A proximity switch must report that a picker's arm is up. The switch is fixed, and the arm's steel foot plate rises past it. Give the switch something to see.

- The plate is 10 mm thick. Two M3 threads in its top lie 10 mm apart, 10 mm in from the edge.
- The switch is inductive, with a 16 mm square face and a 5 mm range. The face stands 2 mm outside the plate's edge, its centre 3 mm to one side of the screws' middle.
- With air on, the switch's centre is 3 mm below the plate's top, and the plate's own edge is seen.
- Without air, the arm rests 17 mm lower. The switch's centre is then 14 mm above the plate's top and must still see steel.
- No load. 400 a year.

Only the resting position needs help, since the plate's edge serves the raised one. There the switch looks at the space from 6 to 22 mm above the plate. A small angle fills most of it, with a vane that rises 20 mm.

An inductive switch wants steel, so it is 2 mm DC01, laser-cut, bent once and zinc-plated. The vane's outer face lies flush with the plate's edge. The gap is therefore 2 mm in both positions, well inside the 5 mm range.

The vane is 18 mm wide. With the switch 3 mm off centre, it still covers 14 of the face's 16 mm. The foot reaches 15 mm in from the edge and has two 3.4 mm holes for the M3 screws, which keep it from turning.

The part in OpenSCAD (millimetres):

```openscad
// Flag.

$fn = 96;

eps = 0.01;
FLAG_W = 18;
FLAG_SCREW = [5, 10];
SCREW_D = 3.4;
SHEET = 2;
VANE = 16;

function arc(c, r, from, to, n = $fn / 4) =
    [for (i = [0 : n]) let (a = from + (to - from) * i / n) c + r * [cos(a), sin(a)]];

// The sheet-metal piece from the side: its foot, and the vane on its bend.
module folded() {
    hinge = [2 * SHEET, 2 * SHEET];
    end = FLAG_SCREW[1] + 5;
    top = 2 * SHEET + VANE;
    polygon(concat(
        [[end, 0], [end, SHEET]],
        arc(hinge, SHEET, 270, 180),
        [[SHEET, top], [0, top]],
        arc(hinge, 2 * SHEET, 180, 270)
    ));
}

difference() {
    rotate([90, 0, 90])
        linear_extrude(FLAG_W, center = true)
            folded();
    for (s = [-1, 1])
        translate([s * FLAG_SCREW[0], FLAG_SCREW[1], -eps])
            cylinder(d = SCREW_D, h = SHEET + 2 * eps);
}
```
